The widest tube of a telescopic column slides over the next one, and its open lower mouth would swallow dust, hair and small fingertips. Close it.

- Outer tube: 91 mm outside, 87.8 mm bore. Inside are four lengthwise tracks, 90° apart and 16.3 mm wide, each between two ribs 1.2 mm high.
- Inner tube: 84 mm, anodised, moving 300 mm through the mouth without being scratched or braked.
- At full height a sliding pad in each track comes down to 17 mm above the mouth.
- At the lowest position the mouth is 27 mm above a fixed collar. At least 25 mm must stay open there, the usual safety gap for a finger.

No load but a curious finger. Indoor use. 100 a year, and no tooling.

The four tracks offer some depth to hold on to, so the part is a thin ring with four tongues. That shape is awkward to machine and too few are needed for a mould; printed in nylon powder it costs no tooling, and nylon won't scratch the anodised tube.

The ring matches the tube's 91 mm and is 2 mm thick, which leaves 25 mm open below. Its bore is 84.6 mm: 0.3 mm a side keeps fingertips and most dirt out without rubbing all the time.

The tongues are 15.8 mm wide, so they drop into the tracks with 0.25 mm a side, and 1.5 mm thick with 0.1 mm behind them for glue. They stand 12 mm high. That is a fair glue area and still ends 5 mm short of the pads at full height.

The part in CadQuery (millimetres):

```python
"""Outer wiper."""

import cadquery as cq

GLUE = 0.1
OUTER_D, MIDDLE_D = 91, 84
TUBE_WALL = 1.6
SLIDER = (16, 24, 1.8)
DIAGONAL = range(45, 360, 90)
WIPER_T, WIPER_H, WIPER_PLAY = 2, 12, 0.3
d = OUTER_D
on = MIDDLE_D

result = (
    cq.Workplane("XY")
    .polarArray(d / 2, DIAGONAL[0], 360, 4)
    .rect(16, SLIDER[0] - 0.2)
    .extrude(WIPER_H)
    .intersect(cq.Workplane("XY").circle(d / 2 - TUBE_WALL - GLUE).extrude(WIPER_H))
    .union(cq.Workplane("XY").circle(d / 2).extrude(-WIPER_T))
    .faces("<Z")
    .workplane(origin=(0, 0, 0))
    .hole(on + 2 * WIPER_PLAY)
)
```
